Each of two steel jaws grips drums of 457 to 711 mm through a lining on its hollow face. That face has a radius of 342.9 mm, spans 67.3 degrees and is 228.6 mm high. The jaw presses with up to 13 kN, on the smallest drum nearly along a line, and must carry up to 3.7 kN along the drum's axis without slipping; a friction of 0.3 is needed. Drums are painted steel, plastic or fibre, often oily, and must not be scratched. 300 a year.

Grip, a soft touch and oil on the drums lead to nitrile rubber. A 6 mm sheet is cut to a plain rectangle on a steel-rule die, which is cheap tooling, and bonded round the blasted steel face. Bent in place, its outside takes the face's 342.9 mm radius.

The lining covers almost the whole face, about 397 by 223 mm, because drums of different sizes touch it at different places. A small drum touches only a strip: if that is 30 mm wide, 3.7 kN puts about 0.55 MPa of shear on the bond. A rubber adhesive should carry that without screws that could mark a drum. The edges stop 3 mm short of the steel all round, so a small error in gluing leaves no rubber overhanging. Whether the friction reaches 0.3 on an oily drum has to be tested.

CAD program (CadQuery, mm):

```python
"""Jaw lining."""

import math
import cadquery as cq

HEAVY = 12.7
LINING = 6
JAW_H = 228.6
FACE_R = 355.6
FACE_SPAN = 67.3
LINING_EDGE = 3


def curved(r, t, span, height):
    """A rolled plate of outside radius r, about +x."""
    return (
        cq.Workplane("XZ")
        .center(0, 0)
        .moveTo(r - t / 2, 0)
        .rect(t, height)
        .revolve(span, (0, 0, 0), (0, 1, 0))
        .rotate((0, 0, 0), (0, 0, 1), -span / 2)
    )


def lining(r, span):
    return r - HEAVY, LINING, span - 2 * math.degrees(LINING_EDGE / r), JAW_H - 2 * LINING_EDGE


result = curved(*lining(FACE_R, FACE_SPAN))
```
